The upper half of a vacuum robot's dock is a visible casing that holds a drop-in bag chamber and a hinged lid; sizes are from the dock's centre, y to the rear, and from the floor. It stands on a tub of 250 × 200 mm with bowed sides and 56 mm corners, whose shoulder is at 175 mm and whose rim, 0.9 mm further in, ends at 186 mm. The chamber, 200 mm wide from y −72 to 50, hangs by a flange at 341 mm with screws at x ±104.6, y −40 and 20; the lid is 228 × 178 mm with its underside at 358.5 mm, its hinges screw on at (±45.5, 72) and its catch at (±19, −87), the 2.7 kg dock may be lifted by this casing, nothing may pass 400 mm, and 60,000 are needed yearly.

It is the largest face that the buyer sees, so I mould it in white ABS in a polished tool, with 2.2 mm walls and no separate trim. The sides lean in by 0.52 degrees, or about 1.6 mm over their height, which lets the deep part leave the mould.

The top edge is at 360 mm. A deck is sunk 19 mm below it, so that lid, hinges and catch sit inside the outline. The wall turns over at the top and comes down again to the deck; this double rim stiffens the mouth and, with the lid open, gives a hold for lifting.

The deck has an opening 0.3 mm larger all round than the chamber. Six bosses of 6.4 mm under it take the screws of chamber and catch; plain holes pass those of the hinges.

At the foot, a band stands out by 1.5 mm. It slips over the tub's rim with 0.2 mm to spare, hides the joint and takes the gate at the back.

CAD program (FreeCAD, mm):

```python
"""Canister."""

import math
import FreeCAD as App
import Part
from FreeCAD import Vector

WALL, THIN, DRAFT = 2.2, 2.0, 0.6
COVE = 1.1
BOSS, PILOT, CLEAR = 6.4, 2.3, 3.2  # for 2.9 thread-forming screws
SIDES = (1, -1)  # left, right
DOCK_W, DOCK_D, DOCK_H, DOCK_CORNER, DOCK_FRONT_ARC, DOCK_SIDE_ARC = 250, 200, 360, 56, 900, 600
BAND_LOW = 175
BAND_TOP = 188
BAND_PROUD = 1.5
DOCK_RIM = 8.1
DOCK_DECK = 341
HINGE_X = 45.5
HINGE_SCREW_Y = 72
CHAMBER = (100, -72, 50, 18)
CHAMBER_SCREWS = [(x, y) for x in (-104.6, 104.6) for y in (-40, 20)]
CATCH_SCREWS = [(-19, -87), (19, -87)]


def edges_at(solid, z):
    return [e for e in solid.Edges if abs(e.CenterOfMass.z - z) < 1e-4]


def posts(places, d, z0, z1, draft=DRAFT):
    """Round bosses from z0 down to z1, narrowing downward by the draft."""
    tip = d / 2 - (z0 - z1) * math.tan(math.radians(draft))
    return [Part.makeCone(tip, d / 2, z0 - z1, Vector(x, y, z1)) for x, y in places]


def holes(places, d, z0, z1):
    return [Part.makeCylinder(d / 2, z1 - z0, Vector(x, y, z0)) for x, y in places]


def pilots(places, mouth, bottom, d=PILOT):
    """Screw holes with a lead-in at their mouth."""
    lead = math.copysign(0.4, bottom - mouth)
    corners = [(0, mouth), (d / 2 + 0.3, mouth), (d / 2, mouth + lead), (d / 2, bottom), (0, bottom)]
    profile = Part.makePolygon([Vector(r, 0, z) for r, z in corners + corners[:1]])
    hole = Part.Face(profile).revolve(Vector(0, 0, 0), Vector(0, 0, 1), 360)
    return [hole.translated(Vector(x, y, 0)) for x, y in places]


TALL_DRAFT = 0.52


def squircle(inset, z):
    """The tower from above: four flat arcs with round corners."""
    front = DOCK_FRONT_ARC - DOCK_D / 2
    side = DOCK_SIDE_ARC - DOCK_W / 2
    # the corner's centre lies DOCK_CORNER inside both flat arcs
    r_front = DOCK_FRONT_ARC - DOCK_CORNER
    r_side = DOCK_SIDE_ARC - DOCK_CORNER
    d = math.hypot(front, side)
    b = math.atan2(front, -side) - math.acos((r_front**2 + d**2 - r_side**2) / (2 * r_front * d))
    cx = r_front * math.cos(b)
    cy = r_front * math.sin(b) - front
    a = math.degrees(math.atan2(cy, cx + side))
    b = math.degrees(b)
    arcs = [
        (DOCK_SIDE_ARC, -side, 0, -a, a),
        (DOCK_CORNER, cx, cy, a, b),
        (DOCK_FRONT_ARC, 0, -front, b, 180 - b),
        (DOCK_CORNER, -cx, cy, 180 - b, 180 - a),
        (DOCK_SIDE_ARC, side, 0, 180 - a, 180 + a),
        (DOCK_CORNER, -cx, -cy, 180 + a, 180 + b),
        (DOCK_FRONT_ARC, 0, front, 180 + b, 360 - b),
        (DOCK_CORNER, cx, -cy, 360 - b, 360 - a),
    ]
    return Part.Wire([
        Part.makeCircle(r - inset, Vector(x, y, z), Vector(0, 0, 1), start, end)
        for r, x, y, start, end in arcs
    ])


def prism(inset, z0, z1, draft=DRAFT):
    """The squircle at z0, extruded to z1; it narrows toward z1 by the draft."""
    shrink = abs(z1 - z0) * math.tan(math.radians(draft))
    sections = sorted([(z0, inset), (z1, inset + shrink)])
    return Part.makeLoft([squircle(i, z) for z, i in sections], True, True)


def chamber_slab(grow, z0, z1):
    half, front, back, r = CHAMBER
    box = Part.makeBox(2 * (half + grow), back - front + 2 * grow, z1 - z0, Vector(-half - grow, front - grow, z0))
    return box.makeFillet(r + grow, edges_at(box, (z0 + z1) / 2))


HINGE_SCREWS = [(s * HINGE_X, HINGE_SCREW_Y) for s in SIDES]

under = DOCK_DECK - WALL

canister = prism(0, BAND_TOP, DOCK_H, TALL_DRAFT)
pocket = prism(DOCK_RIM, DOCK_H, DOCK_DECK, 1)
pocket = pocket.makeFillet(COVE, edges_at(pocket, DOCK_DECK))
canister = canister.cut(pocket)
canister = canister.makeFillet(1.8, edges_at(canister, DOCK_H))

band = prism(-BAND_PROUD, BAND_LOW, BAND_TOP - 1)
band_top = prism(0.13 - BAND_PROUD, BAND_TOP - 1, BAND_TOP, 45)
canister = canister.multiFuse([band, band_top]).removeSplitter()

cavity = prism(WALL, BAND_TOP - THIN, DOCK_H - WALL, TALL_DRAFT)
cavity = cavity.cut(prism(DOCK_RIM - 2, DOCK_H, under, 1))
canister = canister.cut(prism(0.7, BAND_LOW, BAND_TOP - THIN)).cut(cavity)

# the deck's opening and bosses
canister = canister.multiFuse(posts(CHAMBER_SCREWS + CATCH_SCREWS, BOSS, under, under - 6.5)).removeSplitter()
canister = canister.cut(
    [chamber_slab(0.3, under, DOCK_DECK)]
    + pilots(CHAMBER_SCREWS + CATCH_SCREWS, DOCK_DECK, under - 6.5)
    + holes(HINGE_SCREWS, CLEAR, under, DOCK_DECK)
)

result = canister.removeSplitter()
Part.show(result)
```
